One retaining washer should serve three places on a manure robot, six pieces per machine and 1,800 a year. Every shaft or pin end has an M8 thread in its centre.

1. A chain sprocket on a 25 mm shaft. The shaft ends 0.5 mm inside the sprocket's face, and the keyway reaches 15.8 mm from the axis. A cover stands 9 mm off that face.
2. A gear on a 20 mm shaft, which also ends 0.5 mm inside.
3. Four 20 mm pins that carry or stop swinging arms. The arm's hole is 25 mm with its bush in it, or a slot 21 mm wide, and the pin ends 0.5 mm proud of the arm.

It only stops things sliding off; no drive torque passes through it. The pins sit in slurry.

The tightest place sets the shape: 9 mm between the sprocket and its cover. An M8 cap head is 8 mm high and would leave 1 mm for the washer. I sink a countersunk screw into a 7 mm washer instead, which leaves 2 mm free. The cone is 17.9 mm wide at the face and 4.45 mm deep, so 2.55 mm of straight hole remains under it.

The outside is 34 mm. That covers the sprocket's keyway by 1.2 mm, so the key cannot creep out, and it overlaps the arm's 25 mm hole by 4.5 mm all round.

It is turned from 303 bar, which machines easily and outlasts plain steel in slurry. The clamping side is faced in a second chucking, because it must sit flat on the sprocket and the gear. The outer edge on the screw's side has a 1 mm chamfer.

The part in FreeCAD (millimetres):

```python
"""End washer."""

import FreeCAD as App
import Part
from FreeCAD import Vector

WASHER_T = 7
COUNTERSINK = 17.9
CLEAR = {3: 3.4, 4: 4.5, 5: 5.5, 6: 6.6, 8: 9, 10: 11, 12: 13.5}


def turned(*points):
    """Half the section of a turned piece, through (diameter, z) corners; a third number chamfers that corner."""
    ring, cut = [Vector(p[0] / 2, 0, p[1]) for p in points], []
    for k, p in enumerate(points):
        if len(p) == 3:
            for n in (ring[k - 1], ring[(k + 1) % len(ring)]):
                cut.append(ring[k] + (n - ring[k]).normalize() * p[2])
        else:
            cut.append(ring[k])
    return Part.Face(Part.makePolygon(cut + [cut[0]]))


d = 34

section = turned((CLEAR[8], 0), (d, 0), (d, WASHER_T, 1), (COUNTERSINK, WASHER_T), (CLEAR[8], WASHER_T - (COUNTERSINK - CLEAR[8]) / 2))
washer = section.revolve(Vector(0, 0, 0), Vector(0, 0, 1), 360)

result = washer
Part.show(result)
```
